This plate clamps a quadcopter's four arms from below and carries the payload. Take the body centre as datum, x left and y aft, with z = 0 at the plate's top face.

The arm roots, 8 mm thick, lie on that face. M3 bolts come up through the plate at (±12, ±36) and (±18.6, ±27). Another body plate sits on the arms, so there are 8 mm free above this one between the roots. Four screw heads, 5.7 mm across, sit under that upper plate at (±15.25, ±15.25), and both the key and the heads must pass this plate from below.

The payload weighs 3 kg. It hangs from a bracket with four M3 screws on a 20 mm square about the centre, or in a 20 mm strap round the plate. At 3 g it pulls 88 N. Each arm brings up to 6.7 N m at full thrust. We need 10,000 a year at the lowest sheet price.

Phenolic laminate, 3 mm thick, routed. It is the cheapest flat sheet for the job.

The payload screws need threads that the sheet can't give, so four 4.15 mm holes on the 20 mm square take M3 press nuts. These go in from above, where 8 mm is free, and the payload then pulls their heads against the plate with 88/4 = 22 N each.

The plate is about 50 mm wide at the outer bolts, to back the arm roots, and about 84 mm long. Between them it narrows to a 34 mm waist, 20 mm long before its corners are rounded, whose sloping shoulders keep the strap from sliding fore and aft.

Four 6 mm holes pass the 5.7 mm screw heads. The plate is 40 mm wide there, which leaves 1.75 mm of sheet outside each hole. The eight bolt holes are 3.2 mm with a lead-in underneath, where the bolts enter. The arms' bending at full thrust still has to be tested on the built frame.

The part in CadQuery (millimetres):

```python
"""Belly plate. A payload bolts to its press nuts, or hangs in a 20 mm strap round its waist.
Here z = 0 is the plate's underside; the top face, the brief's datum, lies at z = 3."""

import cadquery as cq

CORNERS = {"front left": (1, -1), "rear left": (1, 1), "rear right": (-1, 1), "front right": (-1, -1)}
BELLY_T = 3
M3_CLEAR = 3.2
CLINCH_HOLE = 4.15
ACCESS_D = 6  # passes the head of a stack bolt
LEAD_IN = 0.3
MID_POST = (12, 36)
ROOT_NUT = (18.6, 27)
STACK_PITCH, MINI_PITCH = 30.5, 20  # the two standard board squares


def four(x, y):
    return [(sx * x, sy * y) for sx, sy in CORNERS.values()]


STACK_HOLES = four(STACK_PITCH / 2, STACK_PITCH / 2)
WAIST = [(25.2, -29.5, 3), (20, -18, 4), (20, -12.5, 1.5), (17, -10, 1.5), (17, 10, 1.5), (20, 12.5, 1.5), (20, 18, 4), (25.2, 29.5, 3)]
BELLY_EDGE = [(7, -40, 4), (12, -42, 4), (18, -40.5, 4), *WAIST, (18, 40.5, 4), (12, 42, 4), (7, 40, 4)]
PAYLOAD_NUTS = four(MINI_PITCH / 2, MINI_PITCH / 2)  # M3 on a 20 square: a payload's bracket seats on the flat between the root bolts


def outline(corners):
    """A sketch through (x, y, corner radius)."""
    points = [(x, y) for x, y, r in corners]
    shape = cq.Sketch().polygon(points + points[:1])
    for x, y, r in corners:
        if r:
            shape = shape.reset().vertices(cq.selectors.NearestToPointSelector((x, y, 0))).fillet(r)
    return shape.reset()


def both_sides(half):
    return outline(half + [(-x, y, r) for x, y, r in reversed(half) if x])


ROOT_BOLTS = four(*MID_POST) + four(*ROOT_NUT)
BELLY_HOLES = [(STACK_HOLES, ACCESS_D), (PAYLOAD_NUTS, CLINCH_HOLE)]

plate = cq.Workplane("XY").placeSketch(both_sides(BELLY_EDGE)).extrude(BELLY_T)
for places, d in BELLY_HOLES:
    plate = plate.faces(">Z").workplane(origin=(0, 0, 0)).pushPoints(places).hole(d)

# M3 clearance holes, with a lead-in where the bolt enters from below
plate = (
    plate.faces("<Z")
    .workplane(origin=(0, 0, 0))
    .pushPoints(ROOT_BOLTS)
    .cskHole(M3_CLEAR, M3_CLEAR + 2 * LEAD_IN, 90)
)

result = plate
```
